Needed: 2,500 a year of the bracket that closes the rear of a servo motor's stator and holds the rear bearing. Datum: stator face z = 0, z toward the shaft end, y up.

- Stator: cross-shaped, 174 over flats, arms 106; M8 × 140 bolts from the rear at (±76, ±42); 6 mm pins, 6 out, at (-26, 80) and (26, -80); end turns 145 across, 25 long.
- Steel bearing sleeve 68.1 × 19.8 on a shoulder at z = -50.8; 560 N across, 170 N along; 110 °C.
- Encoder housing at z = -60: spigot 110 × 5; M5 at (±79, ±22); dowel 5 at (81, 10).
- Encoder: two M4 at (±42, 0), seat z = -54.5.
- Sensor plug 4.3 × 3.8 passes at (-45, 16).
- Power box, 93 above the axis: foot 53 × 52 round x = 26, z = -28; M4 at (4.5, -28), (47.5, -28), (26, -51.5) in x, z; three leads and an earth screw inside.
- IP65.

Stator face, pin holes and sleeve seat decide how true the rotor runs: the face squares the seat, and the pins centre it. So face and seat are turned, and the pin holes reamed, in one chucking. The piece is cast in A356 in a gravity die, because thick corners for the bolts meet walls of about 11 to 14 mm.

The room for the end turns starts at 149 across and narrows by 2 degrees a side. A groove for an O-ring of 156 outside diameter lies between this room and the pins and bolts, so the bolt holes need no seals of their own.

The rear wall is 12 thick, but the encoder housing's recess leaves only 6.5. Four ribs, 9 wide and 8 high, stand on it, and two of them back the encoder's M4 threads, which are 8.5 deep. An 8 mm hole passes the sensor's plug with a sleeve round its wires.

On top, a pedestal 6 high gives the power box a flat seat, with an 18 mm hole for the leads and a tapped hole for the earth screw.

CAD program (CadQuery, mm):

```python
"""Rear bracket. The part's z = 0 is the stator face; the constants Z_... are measured from the motor's front flange, 183 further forward."""

import math
import cadquery as cq

FRAME = 174  # across flats
ARM = 106  # width of each flat, between the corner channels
YOKE_D = 171  # floor of the channels
ARM_R, ROOT_R = 4, 2
AXIS_H = FRAME / 2
FRONT_L, MID_L, STACK_L, REAR_L = 70, 35, 78, 60
Z_MID = -FRONT_L
Z_STACK = Z_MID - MID_L
Z_REAR = Z_STACK - STACK_L
DRAFT, CORE_DRAFT = 1, 2  # outside and inside of the castings
STOCK = 1.5
LEAD = 0.5  # lead-in chamfers
RECESS_L = 5.5
CORD = 1.5
GLAND_W = 2
GLAND_DEPTH = 1.15
PITCH = {3: 0.5, 4: 0.7, 5: 0.8, 8: 1.25}
CLEAR = {3: 3.4, 4: 4.5, 5: 5.5, 8: 9}
SINK = {4: (8, 4.4), 5: (10, 5.5), 8: (14, 9)}
POINT = 140  # drill point


def four(x, y):
    return [(x, y), (-x, y), (-x, -y), (x, -y)]


def ring_of(count, d, start=0):
    turns = [math.radians(start + 360 * k / count) for k in range(count)]
    return [(d / 2 * math.cos(a), d / 2 * math.sin(a)) for a in turns]


def lean(length, angle=DRAFT):
    return length * math.tan(math.radians(angle))


DOWEL_AT, DOWEL_D, DOWEL_L, DOWEL_OUT = (81, 10), 5, 12, 4  # clocks the encoder housing
COIL_ROOM_D = 149
TIE_BOLTS = four(76, 42)
TIE_BOLT_SINK = 14
STACK_PINS = [(-26, 80), (26, -80)]
STACK_PIN_D = 6
STACK_PIN_L = 90
STACK_RING = 156  # O-rings on both ends of the stack, inside its pins and bolts
REAR_PARTING = -28  # from the stack; the middle of the pedestal
PEDESTAL_X, PEDESTAL_H = 26, 6
LEAD_HOLE_AT = (-5, 0)
LEAD_HOLE_D = 18
EARTH_AT = (13.5, 0)
STEP_X, STEP_W, STEP_H = -10, 20, 1  # low pad beside the pedestal
CORNER_RIB, CORNER_RIB_AT, CORNER_RIB_FRONT = (20, 30, 6), (55, 64), -17  # in the far channel, beside the pedestal: width, height, radius
REAR_WALL, REAR_RIB_W, REAR_RIB_H, REAR_HUB_D, REAR_LIP_D, REAR_SPIGOT_D = 12, 9, 8, 80, 50, 110
SENSOR_TURN, SENSOR_HOLE_R, SENSOR_HOLE_D = 160, 48, 8  # the thermistor's plug passes through the hole's sleeve
SENSOR_HOLE_AT = ring_of(1, 2 * SENSOR_HOLE_R, SENSOR_TURN)[0]
END_SCREWS = four(79, 22)
POWER_FOOT = [(25, 12), (11, 26), (-13, 26), (-28, 10)]
POWER_SCREWS = [(0, 21.5), (0, -21.5), (-23.5, 0)]
REAR_BEARING = (30, 62, 16)
Z_REAR_BEARING = -215
WAVE_H = 2.8
SEAT_WALL = 3
REAR_SEAT_D = REAR_BEARING[1] + 2 * SEAT_WALL
COUPLING_SCREWS = ring_of(2, 84)


def turned(section):
    """A ring or disc from its section (radius, z)."""
    return cq.Workplane("XZ").polyline(section).close().revolve(360, (0, 0, 0), (0, 1, 0))


def drafted(outline, start, end, angle=DRAFT):
    """The outline at z = start, carried to z = end and narrowing by the draft."""
    return cq.Workplane("XY", origin=(0, 0, start)).placeSketch(outline).extrude(end - start, taper=angle)


def parted(outline, parting, front, rear, angle=DRAFT):
    """Drafted both ways from the die's parting."""
    return drafted(outline, parting, front, angle).union(drafted(outline, parting, rear, angle))


def oblong(w, h, r=0, at=(0, 0), turn=0):
    outline = cq.Sketch().push([at]).rect(w, h, angle=turn).reset()
    return outline.vertices().fillet(r).reset() if r else outline


def body_outline():
    """The cross-shaped section of stack and brackets."""
    return (
        cq.Sketch()
        .rect(FRAME, ARM)
        .rect(ARM, FRAME)
        .circle(YOKE_D / 2)
        .clean()
        .reset()
        .vertices("not(<X or >X or <Y or >Y)")
        .fillet(ROOT_R)
        .reset()
        .vertices("<X or >X or <Y or >Y")
        .fillet(ARM_R)
        .reset()
    )


def facing(points, z, way=1):
    """Places on a face at z that looks toward +z or -z."""
    return [cq.Location((x, y, z), (0 if way > 0 else 180, 0, 0)) for x, y in points]


def drill_depth(d, depth):
    return depth + 3 * PITCH[d]


def tip(d):
    return d / 2 / math.tan(math.radians(POINT / 2))


def tapped(d, depth):
    """A blind tapped hole under z = 0, with its drilled run-out."""
    core, end = d - PITCH[d], drill_depth(d, depth)
    return turned([(0, 0), (d / 2 + 0.2, 0), (d / 2, -0.2), (d / 2, -depth), (core / 2, -depth), (core / 2, -end), (0, -end - tip(core))])


def reamed(d, depth):
    """A blind dowel hole under z = 0."""
    core, end = d - 0.2, depth + 1
    return turned([(0, 0), (d / 2 + 0.3, 0), (d / 2, -0.3), (d / 2, -depth), (core / 2, -depth), (core / 2, -end), (0, -end - tip(core))])


def bored(d, depth, sink_d=0, sink=0):
    """A clearance hole under z = 0, with its counterbore."""
    mouth = [(sink_d / 2, 0), (sink_d / 2, -sink), (d / 2, -sink)] if sink else [(d / 2, 0)]
    return turned([(0, 0), *mouth, (d / 2, -depth), (0, -depth)])


def recess(d, z, way):
    """Section of the bore for a spigot of diameter d, from its mouth on the face at z to its floor."""
    return [(d / 2 + LEAD, z), (d / 2, z + way * 2 * LEAD), (d / 2, z + way * RECESS_L)]


def face_gland(d):
    """A groove under z = 0 for an O-ring of that outside diameter, which lies against the inner wall."""
    r = d / 2 - CORD
    return turned([(r, 0), (r + GLAND_W, 0), (r + GLAND_W, -GLAND_DEPTH), (r, -GLAND_DEPTH)])


def top_face(x, height, z):
    """A face on top of the motor: its x runs toward the shaft end and its z up."""
    return cq.Plane(origin=(x, AXIS_H + height, z), xDir=(0, 0, 1), normal=(0, 1, 0))


FAR = FRAME  # a radius beyond every housing
BOX_TAP = 9
END_TAP = 12
COUPLING_TAP = 8.5
PIN_DEPTH = (STACK_PIN_L - STACK_L) / 2 + 1
REAR_FLOOR = REAR_WALL - REAR_L
REAR_SEAT_TOP = Z_REAR_BEARING - Z_REAR
REAR_SEAT_END = REAR_SEAT_TOP - REAR_BEARING[2] - WAVE_H
REAR_BORE = [(REAR_SEAT_D / 2 + LEAD, REAR_SEAT_TOP + 1), (REAR_SEAT_D / 2, REAR_SEAT_TOP), (REAR_SEAT_D / 2, REAR_SEAT_END), (REAR_LIP_D / 2, REAR_SEAT_END),
             (REAR_LIP_D / 2, -REAR_L - STOCK - 1)]
PEDESTAL_FACE = top_face(PEDESTAL_X, PEDESTAL_H, REAR_PARTING)
LEAD_HOLE_DEPTH = 34


def rear_bracket_casting():
    rear, hub_top, wall, hub = -REAR_L - STOCK, REAR_SEAT_TOP + 1 + STOCK, COIL_ROOM_D / 2, REAR_HUB_D / 2
    seat, lip = REAR_SEAT_D / 2 - STOCK, REAR_LIP_D / 2 - STOCK

    foot = [*POWER_FOOT[:2], (0, POWER_FOOT[1][1]), *POWER_FOOT[2:]]
    half = [(x, y - lean(abs(x))) for x, y in foot]
    pedestal = (
        cq.Workplane(top_face(PEDESTAL_X, PEDESTAL_H + STOCK + 1, REAR_PARTING))
        .polyline([*half, *[(x, -y) for x, y in reversed(half)]])
        .close()
        .extrude(-(PEDESTAL_H + STOCK + 8))
        .intersect(parted(oblong(FRAME, FRAME + 2 * (PEDESTAL_H + STOCK)), REAR_PARTING, 0, rear))
    )

    room = (
        turned([(0, STOCK), (wall, STOCK), (wall - lean(STOCK - REAR_FLOOR, CORE_DRAFT), REAR_FLOOR), (hub + lean(hub_top - REAR_FLOOR, CORE_DRAFT), REAR_FLOOR), (hub, hub_top),
                (seat, hub_top), (seat - 0.8, REAR_SEAT_END + STOCK), (lip, REAR_SEAT_END + STOCK), (lip - 0.5, rear), (0, rear)])
        .edges("%CIRCLE")
        .filter(lambda e: abs(e.Center().z - REAR_FLOOR) < 0.01)
        .fillet(3)
    )
    for turn, at in zip((0, 90, 180, 270), ring_of(4, hub + wall)):
        room = room.cut(drafted(oblong(wall - hub + 8, REAR_RIB_W, at=at, turn=turn), REAR_FLOOR - 1, REAR_FLOOR + REAR_RIB_H, CORE_DRAFT))

    return (
        parted(body_outline(), REAR_PARTING, STOCK, rear)
        .union(parted(oblong(STEP_W + 2, 2 * (STEP_H + 2), at=(STEP_X + 1, AXIS_H - 2)), REAR_PARTING, REAR_PARTING + 0.5, rear))
        .union(parted(oblong(*CORNER_RIB, CORNER_RIB_AT), REAR_PARTING, CORNER_RIB_FRONT, rear))
        .union(pedestal)
        .cut(room)
    )


bracket = (
    rear_bracket_casting()
    .cut(turned([(0, 5), (FAR, 5), (FAR, 0), (REAR_HUB_D / 2 + 2, 0), (REAR_HUB_D / 2 + 2, REAR_BORE[0][1]), *REAR_BORE, (0, REAR_BORE[-1][1])]))
    .cut(turned([(0, -REAR_L - 5), (FAR, -REAR_L - 5), (FAR, -REAR_L), *recess(REAR_SPIGOT_D, -REAR_L, 1), (0, RECESS_L - REAR_L)]))
)
for points, z, way, hole in ((STACK_PINS, 0, 1, reamed(STACK_PIN_D, PIN_DEPTH)), ([(0, 0)], 0, 1, face_gland(STACK_RING)),
                             (TIE_BOLTS, -REAR_L, -1, bored(CLEAR[8], REAR_L, SINK[8][0], TIE_BOLT_SINK)), (END_SCREWS, -REAR_L, -1, tapped(5, END_TAP)),
                             ([DOWEL_AT], -REAR_L, -1, reamed(DOWEL_D, DOWEL_L - DOWEL_OUT)), ([SENSOR_HOLE_AT], -REAR_L, -1, bored(SENSOR_HOLE_D, REAR_WALL + 3)),
                             (COUPLING_SCREWS, RECESS_L - REAR_L, -1, tapped(4, COUPLING_TAP))):
    for place in facing(points, z, way):
        bracket = bracket.cut(hole.val().moved(place))

bracket = bracket.cut(cq.Workplane(PEDESTAL_FACE).box(70, 70, 5, centered=(True, True, False)))
for points, hole in (([LEAD_HOLE_AT], bored(LEAD_HOLE_D, LEAD_HOLE_DEPTH)), ([*POWER_SCREWS, EARTH_AT], tapped(4, BOX_TAP))):
    for place in facing(points, 0):
        bracket = bracket.cut(hole.val().moved(PEDESTAL_FACE.location * place))

result = bracket
```
